Every track wheel of a digging robot turns on two 608 bearings (8 x 22 x 7 mm) on a fixed axle of 7.98 mm. A ring is needed to hold the two inner rings apart. The same ring serves at the two digger wheels, outside the bearings, where a 12 x 22 x 4 mm lip seal runs on it.

- Inner rings are 12.5 mm across outside; the outer rings begin at 13.1 mm and must not be touched.
- Bearings and ring together may take up to 24 mm along the axle.
- In a turn the belt tilts a wheel with 7.5 N m.
- An M8 nut clamps the row with up to 5 kN.
- Abrasive dust, sometimes damp.
- 18 a year.

The seal fixes the outside at 12 mm, and that also suits the bearings: it stays within the 12.5 mm inner ring and clear of the outer one. The bore is 8.1 mm, so the ring slides over the axle.

Length is the free choice. At 7 mm the bearings' middles stand 14 mm apart, and the tilting moment loads each with 7.5 / 0.014 = 540 N. With the bearings side by side it would be twice that. The row is then 21 mm long, within the 24 allowed, and the 4 mm seal has room on the ring.

The end faces, less their 0.3 mm chamfers, are 50 mm², so the nut presses them with about 100 MPa. Stainless 303 bears this, turns easily, and keeps a rust-free surface under the seal. Each ring is turned and parted off from bar.

CAD program (CadQuery, mm):

```python
"""Wheel spacer."""

import cadquery as cq

SMALL_BEARING = (8, 22, 7)
WHEEL_SPACER = 7

result = (
    cq.Workplane("XY")
    .circle(12 / 2)
    .extrude(WHEEL_SPACER)
    .faces("|Z")
    .edges()
    .chamfer(0.3)
    .faces(">Z")
    .workplane()
    .hole(SMALL_BEARING[0] + 0.1)
)
```
